- Guides the sliding tube of a telescopic boom; one sits on each of the four inner walls at the mouth.
- Outer tube: 31 mm square bore, 2 mm wall, with a reamed 8 mm hole in the middle of each wall, 20 mm behind the mouth. Rain must not get in through these holes.
- Sliding tube: 28 mm square with 4 mm corner radii, hard anodised aluminium.
- A rubber wiper closes the mouth itself.
- Load up to 370 N on one guide; 300 mm of travel at 15 mm/s, without regular greasing.
- It must not creep along with the slider, and a workshop must be able to replace it.
- 400 a year.

There is 1.5 mm between the tubes. The pad is 1.3 mm thick, so the slider keeps 0.2 mm of play on each side. Acetal runs dry on anodised aluminium and takes up hardly any water, so this gap lasts in the rain.

The pad is 36 mm long and 26 mm wide. The slider's flat is 20 mm wide between its corner radii, so 370 N gives about 370 / (36 × 20) = 0.5 MPa. At 26 mm wide, the pads on adjoining walls stay 1.7 mm clear of each other. The front edge lies 2 mm behind the mouth, away from the wiper.

A round stud on the back, 8.08 mm across and 2 mm high, is pressed into the wall's 8 mm hole. It holds the pad against the slider's drag, shuts the hole and ends flush with the outside. Once the slider is out, a worn pad is pushed from its hole from there.

For 400 small pieces a year, milling from acetal stock saves a mould.

CAD program (CadQuery, mm):

```python
"""Boom pad. One of four in the boom's mouth. Its stud is pressed into a hole of the tube, which it shuts."""

import cadquery as cq

BOOM_FRONT = -635
BOOM = 35
BOOM_WALL = 2
SLIDER = 28
PAD_STUD_X = -615

BOOM_BORE = BOOM - 2 * BOOM_WALL

face = SLIDER / 2 + 0.2
base = cq.Workplane("XY", origin=(PAD_STUD_X - BOOM_FRONT, 0, face))
pad = base.rect(38 - 2, 13 + 13).extrude(BOOM_BORE / 2 - face)
stud = base.circle(8.08 / 2).extrude(BOOM / 2 - face)

result = pad.union(stud)
```
